- Tilting frame for camera, lasers and a small board inside a clear drum, 114 mm bore, 49 mm between caps.
- Datum: tilt axis at mid-width; x across, y aft, z up. Left (-x) and right are as seen from the front.
- Pivots of 4 mm run in 4 x 9 x 4 bearings with outer faces at x = ±20. The caps close in by 0.7 mm at depth; a 1.5 mm wave spring behind the left bearing, at x = -20, takes that up.
- A fixed gear sits at x = 20.6 to 22.9. Its pinion's axis is at y = 17.5, on a 10 x 12 x 32 gear motor with a 4 mm pilot and M1.6 holes ±4.5. Stall 0.5 N m at the tilt axis.
- Camera: 38 square, holes 34 apart, lens forward.
- Laser block: 39 x 13.5, centred at z = -26.3, screws at x = ±4.4, z = -22.8 and -29.8, beams 30 apart at z = -24.5.
- Board: 42 round, screws at x = ±16.5, y = -3.
- Stop pin: 3 mm, 9 mm aft of the axis, ending at x = -21. Travel ±110°.
- Two 2 mm leads coil against the caps at radius 32 to 47.
- 250 a year.

So many seats face so many ways that milling would take many set-ups. At 250 a year I print it in PA12, and then ream both bearing seats and the motor's pilot in one jig, which sets the gears' mesh.

A 5 mm plate carries camera and lasers, and two 5 mm side walls hold the bearings. The left seat is 1.5 mm deeper, for the spring, and a boss inside the wall keeps a shoulder behind it. The motor slides in through the left wall and screws to the right one.

Two ribs on the left face meet the stop pin at 112°, just past the travel. At stall the pin pushes square to the rib's side, 8.5 mm from the axis, with 0.5 / 0.0085 = 59 N, about 1.75 mm above the rib's foot. On a rib 4 mm long and 3 wide that is 17 MPa, which PA12 bears.

Two posts lift the board over the camera. Two notched masts at the back guide the leads where they leave their coils. Each notch is 2.2 mm wide, 0.2 more than its lead, and open at the top, so by itself it would let a coil's pull pass on to the plug. So a neck 3 mm wide and 4 long runs forward from each mast, under the lead, and a 2.5 mm cable tie binds the lead to it before the drum is closed. A coil's pull only draws the tie against the mast, and a lip at the neck's end keeps it from slipping off forward: the coils wind without pulling on the plugs.

The model, in CadQuery:

```python
"""Camera carrier."""

import math
import cadquery as cq


def tan(degrees):
    return math.tan(math.radians(degrees))


SIDES = (1, -1)
CAMERA_SWEEP = 110
STOP_R = 9
STOP_PIN = (3, 8)
HEAD_HALF, HEAD_WALL, HEAD_FRONT, HEAD_BACK, HEAD_PLATE = 20, 5, -9, 26, 5
HEAD_SIDE_HALF, HEAD_LOW, HEAD_TOP = 11, -33, 35
CAMERA_SIDE = 38
CAMERA_HOLES = 34
CAMERA_BACK = -11
CAMERA_SCREWS = [(x * CAMERA_HOLES / 2, z * CAMERA_HOLES / 2) for x in SIDES for z in SIDES]
LASER_GAP = 30
LASER_Z = -24.5
LASER_BLOCK = (39, 13.5, 8, -26.3)  # width, height, thickness, z of its middle
LASER_SCREWS = [(x * 4.4, LASER_BLOCK[3] + z * 3.5) for x in SIDES for z in SIDES]
HEAD_BOARD_SCREWS = [(side * 16.5, -3) for side in SIDES]
HEAD_POST_D = 6.5
MODULE = 0.5
GEAR_TEETH = 50
PINION_TEETH = 20
GEAR_CENTRES = MODULE * (GEAR_TEETH + PINION_TEETH) / 2
TILT_BEARING = (4, 9, 4)  # 684
TILT_SPRING = (8.8, 6.9, 1.5)  # behind the left bearing; it yields as the caps close in by 0.7 at full depth
TILT_MOTOR, TILT_MOTOR_SCREW = (10, 12, 32), 4.5  # N20 gear motor with encoder
TILT_MOTOR_PILOT = 4  # the gearbox's boss; its seat is reamed in one jig with those of the bearings, which sets the mesh
STOP_RIB = (3, 4, 2.5)
LEAD_D, LEAD_MAST = 2, (13, 22, 7)  # a mast guides each lead: x and z of its notch, its width
TIE_NECK = (3, 4, 2)  # before each mast, under the lead, which a 2.5 mm cable tie binds to it: width, length, height


def drill(d, depth, point=118):
    """A drilled hole down from the origin: the drill, the depth of its full diameter and its point."""
    return (
        cq.Workplane("XZ")
        .polyline([(0, 0), (d / 2, 0), (d / 2, -depth), (0, -depth - d / 2 / tan(point / 2))])
        .close()
        .revolve(360, (0, 0), (0, 1))
    )


rib_wide, rib_long, rib_high = STOP_RIB
inner = HEAD_HALF - HEAD_WALL
stop = CAMERA_SWEEP + 2 + math.degrees(math.asin((STOP_PIN[0] + rib_wide) / 2 / STOP_R))

# the plate behind the camera and the lasers
window = (
    cq.Workplane(origin=(0, HEAD_FRONT, 0))
    .box(22, HEAD_PLATE, 24, centered=(True, False, True))
    .edges("|Y").fillet(3)
)
carrier = (
    cq.Workplane(origin=(0, HEAD_FRONT, HEAD_LOW))
    .box(2 * HEAD_HALF, HEAD_PLATE, CAMERA_SIDE / 2 + 1 - HEAD_LOW, centered=(True, False, False))
    .edges("|Y").fillet(2)
    .cut(window)
    .copyWorkplane(cq.Workplane("XZ", origin=(0, HEAD_FRONT, 0)))
    .pushPoints([(side * LASER_GAP / 2, LASER_Z) for side in SIDES])
    .hole(4)
    .pushPoints(LASER_SCREWS)
    .hole(1.7)
)

for side in SIDES:  # the side walls
    carrier = carrier.union(
        cq.Workplane(origin=(side * (inner + HEAD_WALL / 2), HEAD_FRONT, 0))
        .box(HEAD_WALL, HEAD_BACK - HEAD_FRONT, 2 * HEAD_SIDE_HALF, centered=(True, False, True))
        .edges("|X").fillet(2)
    )

# the boss behind the sprung bearing
carrier = carrier.union(
    cq.Workplane("YZ", origin=(-inner, 0, 0)).circle(TILT_BEARING[1] / 2 + 2).extrude(TILT_SPRING[2])
)
carrier = carrier.cut(cq.Workplane("YZ").circle(3.6).extrude(HEAD_HALF, both=True))

mast_x, notch_z, mast_wide = LEAD_MAST
neck_wide, neck_long, neck_high = TIE_NECK
neck_top = notch_z - LEAD_D / 2 - 0.1
for side in SIDES:
    # the masts
    mast = (
        cq.Workplane("XZ", origin=(side * mast_x, HEAD_BACK, 0))
        .polyline([
            (-mast_wide / 2, HEAD_SIDE_HALF - 3),
            (mast_wide / 2, HEAD_SIDE_HALF - 3),
            (mast_wide / 2, notch_z + 4),
            (LEAD_D / 2 + 0.1, notch_z + 4),
            (LEAD_D / 2 + 0.1, neck_top),
            (-LEAD_D / 2 - 0.1, neck_top),
            (-LEAD_D / 2 - 0.1, notch_z + 4),
            (-mast_wide / 2, notch_z + 4),
        ])
        .close()
        .extrude(2.5)
    )
    # the necks for the cable ties
    neck = (
        cq.Workplane("XZ", origin=(side * mast_x, HEAD_BACK, neck_top - neck_high / 2))
        .rect(neck_wide, neck_high)
        .extrude(2.5 + neck_long + 1)
    )
    # their lips
    lip = (
        cq.Workplane("XZ", origin=(side * mast_x, HEAD_BACK - 2.5 - neck_long, neck_top - neck_high / 2))
        .rect(neck_wide + 2, neck_high)
        .extrude(1)
    )
    carrier = carrier.union(mast).union(neck).union(lip)

carrier = carrier.union(
    cq.Workplane("XZ", origin=(0, HEAD_BACK, 0)).rect(2 * inner, 2 * HEAD_SIDE_HALF - 4).extrude(2.5)
)

# posts of the head board
carrier = carrier.union(
    cq.Workplane("XY", origin=(0, 0, HEAD_SIDE_HALF - 1))
    .pushPoints(HEAD_BOARD_SCREWS)
    .circle(HEAD_POST_D / 2)
    .extrude(HEAD_TOP - HEAD_SIDE_HALF + 1)
)

# bosses of the camera
carrier = carrier.union(
    cq.Workplane("XZ", origin=(0, CAMERA_BACK, 0))
    .pushPoints(CAMERA_SCREWS)
    .circle(2.5)
    .extrude(CAMERA_BACK - HEAD_FRONT)
)

for way in SIDES:  # the ribs that meet the stop pin
    carrier = carrier.union(
        cq.Workplane("YZ", origin=(-HEAD_HALF, STOP_R - 0.5, 0))
        .rect(rib_long, rib_wide)
        .extrude(-rib_high)
        .rotate((0, 0, 0), (1, 0, 0), way * stop)
    )

# the gear motor slides in from the left
carrier = carrier.cut(
    cq.Workplane("YZ", origin=(inner, GEAR_CENTRES, 0))
    .rect(TILT_MOTOR[0] + 0.5, TILT_MOTOR[1] + 0.5)
    .extrude(-2 * HEAD_HALF)
)
carrier = (
    carrier.copyWorkplane(cq.Workplane("YZ", origin=(HEAD_HALF, GEAR_CENTRES, 0)))
    .hole(TILT_MOTOR_PILOT, HEAD_WALL)
    .pushPoints([(0, side * TILT_MOTOR_SCREW) for side in SIDES])
    .cboreHole(2, 3.4, 2, HEAD_WALL)
)

for x, z in CAMERA_SCREWS:
    carrier = carrier.cut(drill(1.7, 8).rotate((0, 0, 0), (1, 0, 0), 90).translate((x, CAMERA_BACK, z)))
for x, y in HEAD_BOARD_SCREWS:
    carrier = carrier.cut(drill(1.7, 7).translate((x, y, HEAD_TOP)))

# the seats of the tilt bearings
for side, extra in zip(SIDES, (0, TILT_SPRING[2])):
    seat = cq.Plane(origin=(side * HEAD_HALF, 0, 0), xDir=(0, 1, 0), normal=(side, 0, 0))
    carrier = carrier.copyWorkplane(cq.Workplane(seat)).cskHole(
        TILT_BEARING[1], TILT_BEARING[1] + 0.6, 90, TILT_BEARING[2] + extra
    )

result = carrier
```
